- Joins a level boom to the top of an upright pole. The boom carries a lit ball 686 mm ahead of the pole, above an indoor robot.
- Both tubes are 25 mm outside, and their axes cross at the datum. The pole ends below the boom.
- Cross holes for M5 bolts run sideways through both tubes: through the boom at the datum, and through the pole 36 mm below it.
- A brace behind the pole takes the ball's tipping moment. That leaves about 25 N downward on this joint.
- Sideways, people may brush the ball with 20 N, which twists the joint by 13.7 N m about the pole.
- No wires pass through the joint.
- Tubes vary by about 0.1 mm and are powder coated.
- 3 a year.

Two crossing sleeves with bolt seats would take several set-ups to machine, and at three a year a mould is out of the question. Printed in ASA the tee is one piece, and the loads allow it.

Both bores are 25.3 mm, so the coated tubes slide in. The boom's sleeve is 33 mm across and 48 mm long. The pole's reaches 62 mm below the crossing and holds 45 mm of tube. Between the bores stays a floor of nearly 4 mm, on which the pole's end bears, so the weight doesn't hang on a bolt.

Each bolt crosses 12 mm round pads that stand out to 43 mm overall. They give head and nut flat seats, and make the bolt's bearing 8.9 mm long on each side. The 13.7 N m twist then puts about 400 N on each pad, or 9 MPa under an M5 bolt.

CAD program (build123d, mm):

```python
"""Boom tee. From the crossing of pole and boom."""

from build123d import *

X, Y, Z = Vector(1, 0, 0), Vector(0, 1, 0), Vector(0, 0, 1)
CUT = Mode.SUBTRACT
CLEAR = {3: 3.4, 4: 4.5, 5: 5.5, 6: 6.6, 8: 9, 12: 13}
PIPE_D = 25
SLEEVE_D = 33
SLEEVE_BORE = PIPE_D + 0.3
TEE_PIN = 36
PAD_REACH = SLEEVE_D / 2 + 5


def at(point, way=Z, across=None):
    """The place whose z axis points that way."""
    way = Vector(way).normalized()
    return Location(Plane(Vector(point), x_dir=across or (X if abs(way.X) < 0.9 else Y), z_dir=way))


def pegs(points, way, d, length, mode=Mode.ADD):
    with Locations(*[at(p, way) for p in points]):
        Cylinder(d / 2, length, align=(Align.CENTER, Align.CENTER, Align.MIN), mode=mode)


def holes(points, way, d, depth):
    pegs(points, way, d, depth, CUT)


def bolt_pads(point, way, length):
    """Flat seats for an M5 bolt and its nut on both sides of a sleeve."""
    pegs([point], way, 12, length)


bolts = [(-PAD_REACH, 0, z) for z in (0, -TEE_PIN)]
with BuildPart() as tee:
    pegs([(0, -24, 0)], Y, SLEEVE_D, 48)
    pegs([(0, 0, 0)], -Z, SLEEVE_D - 0.6, 62)
    for p in bolts:
        bolt_pads(p, X, 2 * PAD_REACH)
    holes([(0, -24, 0)], Y, SLEEVE_BORE, 48)
    holes([(0, 0, -SLEEVE_D / 2)], -Z, SLEEVE_BORE, 62)
    holes(bolts, X, CLEAR[5], 2 * PAD_REACH)

result = tee.part
```
